In a vacuum oven's door, the inner pane is held along its top and bottom edges by stainless channels, and this part keeps glass and steel apart. The pane is toughened glass, 455 wide, 400 high and 12.7 thick, with corners of 6 mm radius. On its sealing face a gasket's folded lip reaches to about 9 mm from the top and bottom edges and must stay clear. The channel is folded to suit the padded edge, with inside corners of 1.5 mm radius. Each channel pushes the pane with up to 94 N, square to the glass, and the lower one also carries its 57 N of weight. The edge can reach 150 °C, where steel grows more than glass. The need is 2,400 a year, two per oven.

Glass must not bear on steel, and at 150 °C most rubbers harden, so the pad is silicone. A plain U section suits extrusion: one die, then cutting to length.

The walls are 2 mm thick. Over 440 mm and 130 K, steel outgrows glass by about 0.4 mm, or 0.2 mm at each end, which a 2 mm layer takes in shear. The legs lap the glass by 7 mm, about 2 mm short of the gasket. The push then spreads over 440 × 7 mm, 0.03 MPa, which hardly squeezes the pad.

The length of 440 stops just short of the pane's rounded corners, where a straight section would not lie flat. The outer corners are rounded 1.5 to sit in the channel's bends. Silicone adhesive holds the pad to both sides.

CAD program (OpenSCAD, mm):

```openscad
// Pane pad. Silicone channel between glass and steel

$fn = 96;

PANE_T = 12.7;
PAD_T = 2;
PAD_LAP = 7;
PAD_L = 440;
CARRIER_T = 1.5;
glass = PANE_T;
eps = 0.01;

module section() {
    difference() {
        // channel outline, rounded at the two corners of the web
        hull() {
            translate([-PAD_LAP, -glass - PAD_T])
                square([PAD_LAP, glass + 2 * PAD_T]);
            for (y = [-glass - PAD_T + CARRIER_T, PAD_T - CARRIER_T])
                translate([PAD_T - CARRIER_T, y])
                    circle(r = CARRIER_T);
        }
        // slot for the glass
        translate([-PAD_LAP - eps, -glass])
            square([PAD_LAP + eps, glass]);
    }
}

module pad() {
    rotate([90, 0, 90])
        linear_extrude(height = PAD_L, center = true)
            section();
}

pad();
```
